A robot arm's base joint is driven by a 1,000 W servo motor through a 5 mm pitch HTD belt, 15 mm wide. This part sits on the motor's shaft and must turn the 51-tooth driven pulley at two thirds of motor speed. Measured from the motor's flange face, the shaft is 19 mm in diameter and 30 mm long, with a flat 0.5 mm deep from 5 mm to its end. The belt's middle runs at 19 mm, and the motor's mounting plate reaches up to 5 mm. The driven pulley keeps the belt from running off away from the motor; this part must guard the other edge. Torque peaks at about 6.7 N m in both directions, and top speed is 6,000 rpm. It works in a closed, dry housing and must come off for service. Yearly need: 300.

Two thirds of 51 teeth gives 34. At 6.7 N m and a pitch radius of 27.06 mm the belt pulls 248 N.

I turn the part from 6061-T6, which keeps the inertia on the motor low, mill the HTD grooves and anodise it for wear. The toothed face is 17 mm wide, 2 mm more than the belt. A single flange, 1.5 mm thick and 58 mm across, lies on the motor's side. The pulley then spans 9 to 27.5 mm on the shaft, which leaves 4 mm to the mounting plate.

Two M5 set screws hold it on an H7 bore. One meets the flat, where the peak torque gives 6.7 / 0.009 = 744 N; the other presses about a quarter turn on. Their holes are centred on grooves, where they take least from the teeth. The rim is thick here, so only the inner 10 mm of each hole is threaded and the rest is opened to 5.5 mm.

The model, in CadQuery:

```python
"""J1 motor pulley. The belt's middle is z = 0, 19 mm over the motor's flange face; the motor lies below."""

from math import cos, pi, radians, sin

import cadquery as cq

# HTD 5M
pitch, line, depth, groove, tip = 5, 0.57, 2.1, 1.6, 0.5
flange, guard = 1.5, 2.5
screw, mouth = 5, 5.5

teeth = 34
face = 17
shaft_d = 19


def polar(r, angle):
    return r * cos(radians(angle)), r * sin(radians(angle))


def radial_hole(angle, d, start, end):
    """A radial hole between two distances from the axis; a tapped one is drawn at its major diameter."""
    plane = cq.Plane(origin=(0, 0, 0), xDir=(0, 0, 1), normal=(*polar(1, angle), 0))
    return cq.Workplane(plane).workplane(offset=start).circle(d / 2).extrude(end - start)


r, bore = round(teeth * pitch / (2 * pi) - line, 2), shaft_d / 2
top, low, c = face / 2, -face / 2 - flange, 0.3

# HTD: round roots, and flanks that open out into rounded tips.
toothed = (
    cq.Workplane("XY", origin=(0, 0, -top))
    .circle(r)
    .extrude(face)
    .polarArray(r - depth + groove, 0, 360, teeth)
    .circle(groove)
    .cutBlind(face)
    .edges("|Z")
    .fillet(tip)
)

part = cq.Workplane("XY", origin=(0, 0, low)).circle(r + guard).extrude(flange).union(toothed)

shaft_bore = (
    cq.Workplane("XZ")
    .polyline([(0, low), (bore + c, low), (bore, low + c), (bore, top - c), (bore + c, top), (0, top)])
    .close()
    .revolve(360, (0, 0, 0), (0, 1, 0))
)
part = part.cut(shaft_bore)

# Two radial holes, each down a groove: the first meets the shaft's flat, the second lies about a quarter turn on.
for angle in (0, -360 / teeth * round(teeth / 4 + 0.3)):
    part = part.cut(radial_hole(angle, screw, bore / 2, r + 1))
    part = part.cut(radial_hole(angle, mouth, bore + 2 * screw, r + 1))

result = part
```
